The hood of a bench-top coater covers the source heads and power supplies, and swings up 90° on two friction hinges of 3 N m each, which must hold it at any angle. From the cabinet's middle (x), front (y) and bench (z), its skin reaches from the front panel's upper edge at y 0, z 484 to the hinge axis at y 464.5, z 604, with M6 hinge screws at x ±57 and ±93, z 622, above a rear panel that ends at y 456.5, z 603; the hood's own side cheeks close its front part at x ±145.2, and behind y 167 it moves between fixed cheeks at the same x. Two ribs at x ±110 and a bar behind the hinge screws support it, it rests on rubber at y 172, z 631, cables below reach z 591, and warm air rises round y 230; make 300 a year.

Weight decides the material. The sheet is about 582 mm long when flat, 290 wide and 1.9 thick, with its centre some 257 mm from the hinge axis. In steel it would weigh 2.5 kg and pull with 6.3 N m, more than both hinges hold. In 5052 aluminium it makes about 2.2 N m, which leaves room for ribs and cheeks.

One sheet forms brow, top and tail, so no seam crosses the top. It is laser cut, the brow rolled and the tail folded, then powder coated with the welded hood. The brow leans back 14°, bows at R700 and turns at R26 into a top that falls 1° toward the front.

The tail stands in the rear panel's plane, so each hinge lies flat across both, and it ends 2 mm above the panel. Behind y 167 each side is cut back 0.6 mm to swing clear of the fixed cheeks. A field of 261 holes, 2 mm across, lets warm air out and keeps fingers out.

The model, in build123d:

```python
"""Hood skin."""

from math import cos, degrees, radians, sin, tan
from build123d import *

X, Y, Z = Vector(1, 0, 0), Vector(0, 1, 0), Vector(0, 0, 1)
SIDES = (-1, 1)  # left, right
CUT = Mode.SUBTRACT
CLEAR = {2: 2.4, 3: 3.4, 4: 4.5, 5: 5.5, 6: 6.6, 8: 9}  # clearance holes


def polar(r, angle):
    return r * cos(radians(angle)), r * sin(radians(angle))


def corners(u, v):
    return [(a * u, b * v) for a in SIDES for b in SIDES]


def at(point, way=Z, x_dir=None):
    """The place at a point whose z axis runs along way."""
    return Plane(origin=point, x_dir=x_dir, z_dir=way).location


HALF = 150
DEPTH = 460
TOP = 638
CHEEK = 4.76
SKIN = 1.9
PANEL = 1.52
INNER, FALL = HALF - CHEEK, 1  # the top falls toward the front by this angle


def crown(y):
    """The height of the cabinet's top."""
    return TOP - (DEPTH - y) * tan(radians(FALL))


def under_hood(x, y):
    """A place on the hood's inner face; its z axis points down, its y axis to the front."""
    return Pos(x, y, crown(y)) * Rot(180 + FALL, 0, 0) * Pos(0, 0, SKIN)


SEAM_Y = 170
HOOD_LIP, HOOD_LEAN, HOOD_BOW, HOOD_R = (2, 488), 14, (700, -10), 26
HOOD_VENT_Y, HOOD_VENT_D, HOOD_VENT_PITCH, HOOD_VENTS = 230, 2, 5, (29, 9)
FRAME_TOP = 601
PANEL_BACK = 458
REAR_Y = PANEL_BACK - PANEL  # outer face of the rear panel
HOOD_HINGE_X = (-75, 75)
HOOD_HINGE_Z = 604
HOOD_HINGE_HOLES = corners(18, 18)
BASE_LEAF_HOLES, FLAP_HOLES = ([(x + u, HOOD_HINGE_Z + v) for x in HOOD_HINGE_X for u, v in HOOD_HINGE_HOLES if v * way > 0] for way in SIDES)


def block(x0, x1, y0, y1, z0, z1, mode=Mode.ADD):
    with Locations(((x0 + x1) / 2, (y0 + y1) / 2, (z0 + z1) / 2)):
        Box(abs(x1 - x0), abs(y1 - y0), abs(z1 - z0), mode=mode)


def rod(d, z0, z1, places=((0, 0),), mode=Mode.ADD):
    with Locations(*[(x, y, (z0 + z1) / 2) for x, y in places]):
        Cylinder(d / 2, abs(z1 - z0), mode=mode)


def drill(d, points, way, depth, mode=CUT):
    with Locations(*[at(point, way) for point in points]):
        rod(d, 0, depth, mode=mode)


def slab(sketch, axis, a, b, mode=Mode.ADD):
    """Extrudes a sketch from a to b along X (drawn in y, z), Y (in x, z) or Z (in x, y)."""
    plane = Plane.YZ.offset(a) if axis == X else Plane.XZ.offset(-a) if axis == Y else Plane.XY.offset(a)
    extrude(plane * sketch, abs(b - a), dir=axis * (1 if b > a else -1), mode=mode)


def course(start, heading, steps, inset=0):
    """Draws flats and bends (positive to the left), inset to the right; gives the two ends."""
    point, right = Vector(*start), lambda h: Vector(*polar(1, h - 90))
    first = point + right(heading) * inset
    for step in steps:
        if isinstance(step, tuple):
            r, angle = step[0] * (1 if step[1] < 0 else -1), step[1]
            centre = point + right(heading) * r
            ThreePointArc(*[centre - right(heading + angle * k) * (r - inset) for k in (0, 0.5, 1)])
            heading += angle
            point = centre - right(heading) * r
        else:
            ahead = point + Vector(*polar(step, heading))
            Line(point + right(heading) * inset, ahead + right(heading) * inset)
            point = ahead
    return first, point + right(heading) * inset


def strip(start, heading, steps, t, inset=0):
    """The section of a sheet of thickness t that lies to the right of a course."""
    with BuildSketch() as sketch:
        with BuildLine():
            for ends in zip(course(start, heading, steps, inset), course(start, heading, steps, inset + t)):
                Line(*ends)
        make_face()
    return sketch.sketch


def hood_nose():
    """The hood's course from its lip to the start of the flat top, and the y at which it gets there."""
    fall, low, high = radians(FALL), radians(FALL + HOOD_LEAN), radians(FALL + HOOD_LEAN - HOOD_BOW[1])
    rise = (crown(HOOD_LIP[0]) - HOOD_LIP[1]) * cos(fall)
    flat = (rise - HOOD_BOW[0] * (sin(high) - sin(low)) - HOOD_R * (1 - sin(high))) / cos(high)
    run = HOOD_BOW[0] * (cos(low) - cos(high)) + flat * sin(high) + HOOD_R * cos(high)
    return [HOOD_BOW, flat, (HOOD_R, degrees(high) - 90)], HOOD_LIP[0] + run * cos(fall) - rise * sin(fall)


(nose, crest), r = hood_nose(), 2 * SKIN
tail = [(REAR_Y - r - r * sin(radians(FALL)) - crest) / cos(radians(FALL)), (r, -90 - FALL), crown(REAR_Y - r) - r - HOOD_HINGE_Z - 1]
with BuildPart() as part:
    slab(strip(HOOD_LIP, 90 - HOOD_LEAN, nose + tail, SKIN), X, -INNER, INNER)
    for s in SIDES:
        with Locations(under_hood(s * INNER, SEAM_Y - 3)):
            block(-0.6, 0.6, -DEPTH, 0, -r, TOP - FRAME_TOP, CUT)  # it swings between the cheeks
    with BuildSketch(Plane(under_hood(0, HOOD_VENT_Y))):
        with GridLocations(HOOD_VENT_PITCH, HOOD_VENT_PITCH, *HOOD_VENTS):
            Circle(HOOD_VENT_D / 2)
    extrude(amount=r, both=True, mode=CUT)
    drill(CLEAR[6], [(x, REAR_Y, z) for x, z in FLAP_HOLES], -Y, SKIN)

result = part.part
```
